An M12 x 1 inductive switch, 70 mm long and 30 g, has to be held beside a moving machine so that it sees a steel target 4 mm from its face. The switch's axis runs parallel to a flat steel surface of the chassis and 24 mm from it; in the tightest place that surface is only a 25 mm wide plate edge, with the axis running across that width. The gap must be adjustable and then locked with a thin nut, 18 mm across flats. Vibration and foundry dust are constant, there is no other load, and each machine has four such places, so 80 are made a year.

What counts here is a firm thread at a fixed distance from the chassis. I use a small block of 12 mm S355 plate, laser-cut, tapped M12 x 1 and welded on by its square end.

The hole sits 24 mm from that end. A nut of 18 mm across flats is about 21 mm over its corners, so more than 13 mm remain between it and the chassis. The lug is 36 mm wide and ends 18 mm beyond the axis, which leaves 12 mm of steel round the thread on those three sides. The two outer corners are rounded by 6 mm.

At 12 mm thick, the lug stands wholly on a 25 mm edge. The thickness also gives twelve turns of fine thread. The switch is screwed in until its gap is 4 mm, and the nut locks it against the lug.

The model, in FreeCAD:

```python
"""Switch lug."""

import FreeCAD as App
import Part
from FreeCAD import Vector

SWITCH_PLATE_T = 12
SWITCH_LUG_L = 24

plate = Part.makeBox(36, SWITCH_LUG_L + 18, SWITCH_PLATE_T, Vector(-18, -SWITCH_LUG_L, 0))
corners = [
    e for e in plate.Edges
    if abs(e.CenterOfMass.y - 18) < 0.01 and abs(e.CenterOfMass.z - SWITCH_PLATE_T / 2) < 0.01
    and abs(e.Length - SWITCH_PLATE_T) < 0.01
]
plate = plate.makeFillet(6, corners)

hole = Part.makeCylinder(12 / 2, SWITCH_PLATE_T + 2, Vector(0, 0, -1))

result = plate.cut(hole)
Part.show(result)
```
